Each end of a truck's two lift chains needs an anchor: 400 a year.

The chain is a BL534 leaf chain. Its last link offers three inner plates, 4.9 mm apart, on a 5.95 mm pin. Clips hold the pin, with 30.4 mm between them. The plates' ends reach 7.6 mm past the pin on your side. On the other side, the next link's plates begin 8.3 mm from the pin, and your anchor must stay clear of them as the chain moves.

The anchor passes through a 20 mm plate with a 17.5 mm hole, and is locked there by an M16 nut, 14.8 mm high, on each side. We want at least 5 mm of adjustment to level the forks. The pull is 10.7 kN when the rams reach relief pressure. A failure drops the load, so be generous.

A chain anchor should be the last thing to break, so I turn it in one piece, without a weld, from quenched and tempered 42CrMo4. The M16 thread has a stress area of 157 mm², so 10.7 kN gives 68 MPa.

The head is 30 mm in diameter, just inside the pin's clips. Three slots, 2.6 mm wide, take the chain's plates. The pin bears hardest on the two 2.3 mm webs between the slots, which take about a third of the pull each: 10,700 / 3 / (2.3 × 6) = 258 MPa. The steel yields at 750 MPa.

The pin's hole is reamed 7.5 mm from the nose, which leaves 0.8 mm to the next link. The slots are 20 mm deep, so they run 12.5 mm past the pin and the plates' ends never touch bottom.

The shank is 90 mm long. Two nuts, the plate and 8 mm of free thread under the head use 57.6 mm of it. Those 8 mm are the adjustment.

CAD program (FreeCAD, mm):

```python
"""Chain anchor."""

import FreeCAD as App
import Part
from FreeCAD import Vector

ANCHOR_STUD = 90
ANCHOR_HEAD = (30, 42)
ANCHOR_SLOT = (2.6, 20)
ANCHOR_SLOTS_X = (4.9, 0, -4.9)
ANCHOR_NOSE = 7.5  # beyond the pin; the next link's plates end 8.3 from it
ANCHOR_PIN_Z = ANCHOR_HEAD[1] - ANCHOR_NOSE
DOWEL = (6, 20)
X = Vector(1, 0, 0)


def turned(*steps):
    """Revolves an outline of (diameter, z) about the z axis."""
    points = [Vector(0, s[0] / 2, s[1]) for s in steps]
    face = Part.Face(Part.makePolygon(points + points[:1]))
    return face.revolve(Vector(0, 0, 0), Vector(0, 0, 1), 360)


d, h = ANCHOR_HEAD
anchor = turned((0, -ANCHOR_STUD), (13, -ANCHOR_STUD), (16, 1.5 - ANCHOR_STUD), (16, 0), (d, 0), (d, h - 1), (d - 2, h), (0, h))
for x in ANCHOR_SLOTS_X:
    slot = Part.makeBox(ANCHOR_SLOT[0], 2 * d, ANCHOR_SLOT[1], Vector(x - ANCHOR_SLOT[0] / 2, -d, h - ANCHOR_SLOT[1]))
    anchor = anchor.cut(slot)
anchor = anchor.cut(Part.makeCylinder(DOWEL[0] / 2, 2 * d, Vector(-d, 0, ANCHOR_PIN_Z), X))

result = anchor.removeSplitter()
Part.show(result)
```
